- This frame lies behind the cargo door's opening, carries the door seal and leads rain away from the hold.
- Datum: the opening's centre, on the inner face of the body side. Opening 740 wide × 585 high, corners R30.
- The shut door's inner face lies in the datum plane.
- Seal: self-adhesive hollow rubber, 9 wide and 14 high, to be squeezed 2 mm; it pushes back with 30 N per metre.
- The door's inner frame passes through, with the strut pins on its sides and the striker and its magnet below: 647 wide, and as it swings, from 267.5 below the centre to 243 above.
- Two hinge arms curl round the upper edge. Their axis is 336 above the centre and 28 in; stay within 74 mm of it there.
- Parcels of 600 × 400 mm pass through.
- Wet, and warm in the sun. One per vehicle, 50 a year.

A 14 mm seal squeezed by 2 needs a land 12 mm behind the door's inner face. That makes the part a shallow tray with its middle cut out, which suits vacuum forming: 3 mm ABS, like the body it is bonded to, so both grow alike in the sun.

A flange, 790 × 629 mm overall, laps behind the opening for the adhesive. From it the wall steps in 12 mm with 15° of draft, so the part lifts off a plain tool. The land beyond is about 20 mm wide, enough for the 9 mm seal.

The routed aperture is 696 × 541 mm. Its lower edge is 270.5 below the centre, 3 mm clear of the striker's magnet as the door swings. The upper lip stays within about 67 mm of the hinge axis, so the arms swing past it. The seal's whole push is only 30 × 2.5 m = 75 N, spread all round.

The part in FreeCAD (millimetres):

```python
"""Gutter."""

import math
import FreeCAD as App
import Part
from FreeCAD import Vector

DOOR_W = 740
DOOR_V0 = 60
DOOR_V1 = 645
DOOR_R = 30
GUTTER_T, GUTTER_DEPTH, GUTTER_LAP, GUTTER_LIP, GUTTER_TAPER = 3, 12, 22, 22, 15
DOOR_OPENING = (DOOR_W, DOOR_V1 - DOOR_V0, DOOR_R)
APERTURE = (DOOR_OPENING[0] - 2 * GUTTER_LIP, DOOR_OPENING[1] - 2 * GUTTER_LIP, 15)
GUTTER_SIZE = (DOOR_OPENING[0] + 2 * GUTTER_LAP + 6, DOOR_OPENING[1] + 2 * GUTTER_LAP)


def centred_box(width, height, depth, z):
    return Part.makeBox(width, height, depth, Vector(-width / 2, -height / 2, z))


def rounded_rectangle(width, height, radius, z):
    x, y = width / 2, height / 2
    cx, cy = x - radius, y - radius
    up = Vector(0, 0, 1)
    return Part.Wire([
        Part.makeLine(Vector(x, -cy, z), Vector(x, cy, z)),
        Part.makeCircle(radius, Vector(cx, cy, z), up, 0, 90),
        Part.makeLine(Vector(cx, y, z), Vector(-cx, y, z)),
        Part.makeCircle(radius, Vector(-cx, cy, z), up, 90, 180),
        Part.makeLine(Vector(-x, cy, z), Vector(-x, -cy, z)),
        Part.makeCircle(radius, Vector(-cx, -cy, z), up, 180, 270),
        Part.makeLine(Vector(-cx, -y, z), Vector(cx, -y, z)),
        Part.makeCircle(radius, Vector(cx, -cy, z), up, 270, 360),
    ])


def level_edges(shape, z):
    """The edges of the step at height z, without the outline of the flange."""
    return [
        e for e in shape.Edges
        if abs(e.CenterOfMass.z - z) < 0.01
        and abs(e.CenterOfMass.x) < GUTTER_SIZE[0] / 2
        and abs(e.CenterOfMass.y) < GUTTER_SIZE[1] / 2
    ]


def gutter_form(grow):
    """The flange that is bonded behind the door opening, and the step that carries the seal; z points into the hold."""
    spread = grow * math.tan(math.radians(45 - GUTTER_TAPER / 2))
    inset = GUTTER_DEPTH * math.tan(math.radians(GUTTER_TAPER))
    width = DOOR_OPENING[0] + 4 + 2 * spread
    height = DOOR_OPENING[1] + 4 + 2 * spread
    radius = DOOR_R + 2 + spread
    flange = centred_box(GUTTER_SIZE[0] + 60, GUTTER_SIZE[1] + 60, 20, grow - 20)
    step = Part.makeLoft([
        rounded_rectangle(width, height, radius, grow),
        rounded_rectangle(width - 2 * inset, height - 2 * inset, radius - inset, grow + GUTTER_DEPTH),
    ], True, True)
    form = flange.fuse(step).removeSplitter().Solids[0]
    form = form.makeFillet(3 + grow, level_edges(form, grow + GUTTER_DEPTH))
    form = form.makeFillet(3 + GUTTER_T - grow, level_edges(form, grow))
    return form


gutter = gutter_form(GUTTER_T).cut(gutter_form(0))
gutter = gutter.common(centred_box(*GUTTER_SIZE, 30, 0))
gutter = gutter.cut(Part.Face(rounded_rectangle(*APERTURE, 0)).extrude(Vector(0, 0, 30)))

result = gutter
Part.show(result)
```
